The clean-water tank of a floor robot stands loose on the floor plate, with two short feet in holes. Your part keeps it there.

Origin: robot's middle, y to the rear, z from the top of the floor plate, which is 4 mm steel and can be tapped. The tank is 400 mm wide (x ±200) and 235 mm high. It is a hollow plastic moulding and may be up to 2 mm out in any direction. On its top only the strip from y = 117 to 152 is free; a filler neck rises behind it. Beside the tank there are 30 mm free on each side, between y = 121 and 153. A soft foam pad, 5 mm thick and 20 mm wide, goes between part and tank.

The full tank bears down by itself. The robot travels by van with the tank empty; it then weighs 20 N and may be thrown up with as much force again. Damp, no standing water. 300 a year.

Only an upward throw of 20 N has to be held, so a hat-shaped strap over the top is enough: 2 mm aluminium 5052, 24 mm wide, cut and bent. It does not rust in the damp and needs no coating.

As a beam across the tank it sees at most 20 × 407 / 8 = 1,020 N mm on 24 × 2²/6 = 16 mm³, or 64 MPa, well below what 5052-H32 yields at.

The fit has to forgive the moulding. The legs stand 5.5 mm off the tank's sides, and the top lies 3.5 mm above it, which squeezes the 5 mm foam by 1.5 mm; a tank that is 2 mm low would be 0.5 mm loose. The feet turn outward and take one M4 screw each at x = ±217.5, 10 mm outside the legs, where a driver comes straight down. They end at x = 223.5, inside the free space.

The model, in CadQuery:

```python
"""Tank strap. It is drawn about y = 0, and stands at y = 140 from the robot's middle; z = 0 is the top of the floor plate."""

import cadquery as cq

SIDES = (1, -1)  # left, right
CLEAR = {3: 3.4, 4: 4.5, 5: 5.5, 6: 6.6, 8: 9}  # ISO 273 medium
CHASSIS_Z = 110
STRAP_W, STRAP_T, STRAP_FOOT = 24, 2, 12
TANK_PLAY = 3.5
CLEAN_X = 200
CLEAN_TOP = 345


def strap(width, height):
    """A hat strap over something of that width and height, with a screw in each foot."""
    t = STRAP_T
    x = width / 2
    end = x + 3 * t + 14
    half = (
        cq.Workplane("XZ")
        .moveTo(0, height)
        .lineTo(x, height)
        .tangentArcPoint((x + t, height - t), relative=False)
        .lineTo(x + t, 2 * t)
        .tangentArcPoint((x + 3 * t, 0), relative=False)
        .lineTo(end, 0)
        .lineTo(end, t)
        .lineTo(x + 3 * t, t)
        .tangentArcPoint((x + 2 * t, 2 * t), relative=False)
        .lineTo(x + 2 * t, height - t)
        .tangentArcPoint((x, height + t), relative=False)
        .lineTo(0, height + t)
        .close()
        .extrude(STRAP_W / 2, both=True)
        .edges("|Z and >X")
        .fillet(3)
    )
    holes = (
        cq.Workplane("XY")
        .pushPoints([(s * (x + t + STRAP_FOOT), 0) for s in SIDES])
        .circle(CLEAR[4] / 2)
        .extrude(t)
    )
    return half.mirror("YZ", union=True).cut(holes)


result = strap(2 * (CLEAN_X + TANK_PLAY), CLEAN_TOP + TANK_PLAY - CHASSIS_Z)
```
